Front frame for the touch-screen head of a delivery cart. It carries the screen and closes the head's rear shell. Heights are from the middle of the head's lower edge, depths from the glass face, in mm.

- The shell's rim lies at depth 10: 200 x 294, corner radius 45. Its four bosses, for 3.5 mm tapping screws, are at (±86, 58) and (±52, 279).
- The screen's glass is 140 x 222, centred 136 up. A border of 152 x 234 surrounds it from depth 4.5 to 9.
- A 2 mm acrylic panel round the glass must lie flush with it and hide every screw.
- The screen weighs 330 g, and users may push on it with 50 N.
- Wiped with disinfectant every day.
- 500 needed each year.

Everything in this frame hangs on two depths. The acrylic takes the first 2 mm, and the screen's border starts at 4.5, so the web and the tape on both its faces share the 2.5 mm between them. The panel lies in a recess in front of the web, and the border is taped behind it.

A web 2.5 mm thick would leave no room for tape. With 0.2 mm of it on both faces of the web, the glass would sink by 0.2 mm and the panel would stand 0.4 mm proud of it, not flush. So the recess is 2.2 mm deep and the web's back lies at depth 4.3, which leaves a web of 2.1 mm.

The opening is 141 x 223, half a millimetre round the glass. That leaves a land 5.5 mm wide, about 4,100 mm² of tape. A push of 50 N pulls on it with only 0.012 MPa on average.

Walls of 2.5 mm run back to the shell's rim and lean 3° so that the part leaves the mould. At each screw a hollow pillar reaches back to the shell's boss. The screw's head sinks into it from the front onto a 2.5 mm floor, and the acrylic then covers it.

Web, pillars and recess in one piece call for injection moulding. PC-ABS is tough enough for the thin walls. Disinfectant can crack common grades where they stay under stress, as they do round the screws, so it must be a grade that its maker rates for the disinfectants in use. The front edge is rounded by 1.5 mm.

The part in build123d (millimetres):

```python
"""Bezel."""

from math import radians, sin, tan
from build123d import *

SIDES = (1, -1)
TAPPING_CLEAR = 4
COVER_T = 2.5
WELL_D = 8.5
HEAD_W = 200
HEAD_L = 294
HEAD_R = 45
BEZEL_DEEP = 10
HEAD_DRAFT = 3
SCREEN, SCREEN_UP, SURROUND_T = (140, 222), 136, 2
TAPE_T = 0.2  # on each face of the web
BEZEL_SCREWS = [(s * x, y) for s in SIDES for x, y in ((86, 58), (52, 279))]


def slope(angle):
    return tan(radians(angle))


def outline(points):
    """A flat face through corners (x, y) or (x, y, radius)."""
    spans = []
    for before, corner, after in zip(points[-1:] + points[:-1], points, points[1:] + points[:1]):
        tip, radius = Vector(corner[:2]), corner[2] if len(corner) > 2 else 0
        back, on = (Vector(before[:2]) - tip).normalized(), (Vector(after[:2]) - tip).normalized()
        half = radians(back.get_angle(on)) / 2
        spans.append((tip + back * radius / tan(half), tip + (back + on).normalized() * radius * (1 / sin(half) - 1), tip + on * radius / tan(half)) if radius else (tip,))
    edges = []
    for span, following in zip(spans, spans[1:] + spans[:1]):
        if len(span) > 1:
            edges.append(Edge.make_three_point_arc(*span))
        if (following[0] - span[-1]).length > 1e-6:
            edges.append(Edge.make_line(span[-1], following[0]))
    face = Face(Wire(edges))
    return face if face.normal_at().Z > 0 else -face


def oblong(width, length, radius, x=0, y=0):
    return outline([(x + a * width / 2, y + b * length / 2, radius) for a, b in ((1, 1), (-1, 1), (-1, -1), (1, -1))])


def level(z):
    return Plane.XY.offset(z)


def turned(profile):
    """The solid that a profile of (radius, z) gives about the z axis."""
    with BuildPart() as body:
        revolve(Plane.XZ * outline(profile), Axis.Z)
    return body.part


def peg(diameter, height, draft=0.5):
    """A boss or core pin along z, of this diameter at z = 0, that widens toward its root at z = height."""
    return turned([(0, 0), (diameter / 2, 0), (diameter / 2 + abs(height) * slope(draft), height), (0, height)])


def head_plan(z, depth=0):
    inset = depth + abs(z - BEZEL_DEEP) * slope(HEAD_DRAFT)
    return level(z) * oblong(HEAD_W - 2 * inset, HEAD_L - 2 * inset, HEAD_R - inset, 0, HEAD_L / 2)


def bezel_room(depth):
    with BuildPart() as room:
        loft([head_plan(SURROUND_T + depth - TAPE_T, depth), head_plan(BEZEL_DEEP, depth)], ruled=True)
    return room.part


with BuildPart() as bezel:
    loft([head_plan(0), head_plan(BEZEL_DEEP)], ruled=True)
    fillet(bezel.edges().group_by(Axis.Z)[0], 1.5)
    extrude(head_plan(0, COVER_T), amount=SURROUND_T + TAPE_T, mode=Mode.SUBTRACT)  # takes the surround and its tape
    add(bezel_room(COVER_T), mode=Mode.SUBTRACT)
    with Locations(*[(x, y, BEZEL_DEEP) for x, y in BEZEL_SCREWS]):
        add(peg(WELL_D + 3, SURROUND_T + 1 - BEZEL_DEEP, 1))
        add(Pos(0, 0, -COVER_T) * peg(WELL_D - 1, -BEZEL_DEEP, 1), mode=Mode.SUBTRACT)
        Cylinder(TAPPING_CLEAR / 2, 4 * COVER_T, mode=Mode.SUBTRACT)
    extrude(oblong(SCREEN[0] + 1, SCREEN[1] + 1, 3.5, 0, SCREEN_UP), amount=BEZEL_DEEP, mode=Mode.SUBTRACT)

result = bezel.part
```
